Reels of solder wire hang on a level spindle on a robot's head. This part closes the spindle's free end and keeps the reel from creeping off.

- Spindle: 16 mm across, with a 0.5 mm chamfer at its end and a central M5 thread 10 mm deep.
- Reels: 1 kg, with a 20 mm bore. The operator changes them by hand, without tools and without removing this part.
- The head moves only sideways, never along the spindle.
- It stands at the operator's side, so no screw head or sharp edge may stick out.
- 600 a year are needed.

A reel with a 20 mm bore hangs with the top of its bore on the spindle. Since nothing accelerates it lengthwise, a low step is enough to stop it creeping. The cap is 17 mm across, 0.5 mm proud of the spindle all round. The operator lifts the reel slightly and draws it over. It would not hold against a firm pull.

It is turned from 6061 bar, 15 mm long, with 1 mm chamfers. The inner chamfer brings the cap's face to 15 mm, the same as the spindle's.

An M5 counterbore 7 mm deep hides the 5 mm screw head. The 8 mm left beneath it let a 16 mm screw enter the spindle by 8 mm.

CAD program (OpenSCAD, mm):

```openscad
// Spindle cap.

$fn = 96;

CLEAR = 5.5;
SINK = 9.5;
SPINDLE_D = 16;
SPINDLE_CAP = 15;
CHAMFER = 1;
eps = 0.01;


module boss(d, height, c) {
    hull() {
        cylinder(d = d - 2 * c, h = height);
        translate([0, 0, c])
            cylinder(d = d, h = height - 2 * c);
    }
}


module drill(d, depth) {
    translate([0, 0, -depth])
        cylinder(d = d, h = depth + eps);
}


module counterbore(depth, sink) {
    drill(CLEAR, depth);
    drill(SINK, sink);
}


difference() {
    boss(SPINDLE_D + 1, SPINDLE_CAP, CHAMFER);
    translate([0, 0, SPINDLE_CAP])
        counterbore(SPINDLE_CAP + eps, 7);
}
```
